When a 138 °C solder joint melts in a surge protector's cartridge, this spring-driven slider moves 6 mm down to push a copper leaf clear, take green from the window's lower half and draw a signal pin 2.6 mm forward. In millimetres from the fixed seat of its spring (4.4 across, 8.5 long and 6.5 N when set, 3.7 N tripped), the 22 mm² joint lies 10.5 down and 10.2 ahead below a 2.2 wide fork, the 3 x 7.2 window is centred 6.9 down and 4.9 left with a gap behind it from 14.8 to 16.2 ahead, and the upper flag's slanted edge runs from 7.3 down in front to 6.3 behind. A 7.3 wide slot guides the slider to stops 9.3 down, and the pin's barb slopes from 8.9 behind at 0.5 down to 13.9 behind at 8.9 down; 240,000 a year, −25 to +70 °C.

One spring has three jobs, so a U-shaped cup over the spring carries a rod, a flag and a peg. PBT-GF30 V0 holds its shape at 138 °C. All features start from one parting plane, so the injection mould needs no slides.

- **Rod:** 1.4 mm wide, it clears the fork by 0.4 mm a side and presses on the joint's middle, so nothing peels: 6.5 N / 22 mm² = 0.3 MPa.
- **Flag:** 0.9 mm thick in a 1.4 mm gap. Its slanted edge tucks 0.7 mm behind the upper flag, so no gap shows between them.
- **Peg:** it starts 1 mm short of the barb, measured along the pin, which keeps the pin's load off the solder, and draws the pin 6 × 0.6 − 1 = 2.6 mm.

The rod's offset puts 6.5 N × 10.2 mm = 66 N·mm on the guide for years. Creep at 70 °C is to be tested.

The part in build123d (millimetres):

```python
"""Lower flag.

The middle of the spring's fixed seat is at x 4.875, y -53.4, z -0.5; left is -x, ahead -y, down -z.
"""

from math import radians, tan
from build123d import *

DRAFT = 0.6
PLAY = 0.2
WINDOW_W = 3
WINDOW_H = 7.2
WINDOW_Z = -7.4
TAB_Y = (-66.9, -60.2)
ARM_Z = 11
JOINT_Y = sum(TAB_Y) / 2
NOTCH_W = 2.2
SLIDER_Y = -53.4
SLIDER_W = 7
SLIDER_X = (2.5, 7.25)
SLIDER_END = 10.1
FLAG_Y, STALK_X, STALK_Z, SPRING_SEAT = (-69.35, -68.45), 3.6, (1, 3.8), 0.5
PEG = (-41.6, 2.3)
PEG_D = 2
FINGER_Y = -40.3
PIN_X = (4.8, 6.3)
TRIP_SPRING = (0.45, 4.4, 12.5, 22.5, 8.5)
ON, UNDER = [(Align.CENTER, Align.CENTER, end) for end in (Align.MIN, Align.MAX)]


def rect(u0, u1, v0, v1):
    return [(u0, v0), (u1, v0), (u1, v1), (u0, v1)]


def about(middle, size):
    return middle - size / 2, middle + size / 2


def flip(outline, way=-1):
    return [(u, way * v) for u, v in outline]


def prism(outline, start, end, mode=Mode.ADD, taper=DRAFT, plane=Plane.YZ, play=0):
    """Extrudes an outline from start to end along the plane's normal; it narrows by the draft."""
    with BuildPart(mode=Mode.PRIVATE) as feature:
        with BuildSketch(plane.offset(start)):
            Polygon(*outline, align=None)
            if play:
                offset(amount=play, kind=Kind.INTERSECTION)
        way = plane.z_dir * (1 if end > start else -1)
        extrude(amount=abs(end - start), dir=way)
        if taper:
            walls = [f for f in feature.faces() if abs(f.normal_at().dot(way)) < 0.5]
            draft(walls, Plane(plane.offset(start).origin, z_dir=way), taper)
    return add(feature.part, mode=mode)


def rounds(places, d, start, end, mode=Mode.ADD, taper=DRAFT):
    """Drafted bosses or holes along x."""
    length = abs(end - start)
    with Locations(*[Plane((start, y, z), z_dir=(end - start, 0, 0)) for y, z in places]):
        Cone(d / 2, d / 2 - length * tan(radians(taper)), length, align=ON, mode=mode)


way = -1

front, rear = about(SLIDER_Y, SLIDER_W)
level, seat = STALK_X, SPRING_SEAT + TRIP_SPRING[-1]
leg = [(2.4, seat), (2.4, 0.8), (SLIDER_W / 2, 0.8)]
crown = [(rear, SLIDER_END - 0.55), (SLIDER_Y + 1.3, SLIDER_END), (front, SLIDER_END)]  # falls away under the bent arm
cup = flip([(SLIDER_Y + y, z) for y, z in leg] + crown + [(SLIDER_Y - y, z) for y, z in leg[::-1]], way)
edge = STALK_Z[1] if way > 0 else WINDOW_Z - WINDOW_H / 2 - 0.4
scarf = zip(FLAG_Y, about(WINDOW_Z + way * 0.15, 1))  # the two flags overlap
flag = [*scarf, (FLAG_Y[1], edge), (FLAG_Y[0], edge)]
with BuildPart() as part:
    for x in SLIDER_X:
        prism(cup, level, x)
    prism(flip(rect(FLAG_Y[0], front + 0.5, *STALK_Z), way), level, level + 3, taper=0)
    # The push rod bears through the tab's fork on the middle of the joint, so nothing peels it; then the crown takes over.
    prism(flip(rect(*about(JOINT_Y, NOTCH_W - 0.8), STALK_Z[1], ARM_Z), way), level, level + 3, taper=0)
    prism(flip(rect(rear - 0.5, FINGER_Y, *STALK_Z), way), level, PIN_X[0] - PLAY, taper=0)
    rounds(flip([PEG], way), PEG_D, level, level + 3.3)
    if way > 0:
        prism(rect(*FLAG_Y, *STALK_Z), level, level - 0.4, taper=0)
        prism(flag, level - 0.4, -WINDOW_W)
    else:
        prism(rect(*FLAG_Y, edge, -STALK_Z[0]), level, level + 3, taper=0)
        prism(flag, level, -WINDOW_W)

result = part.part
```
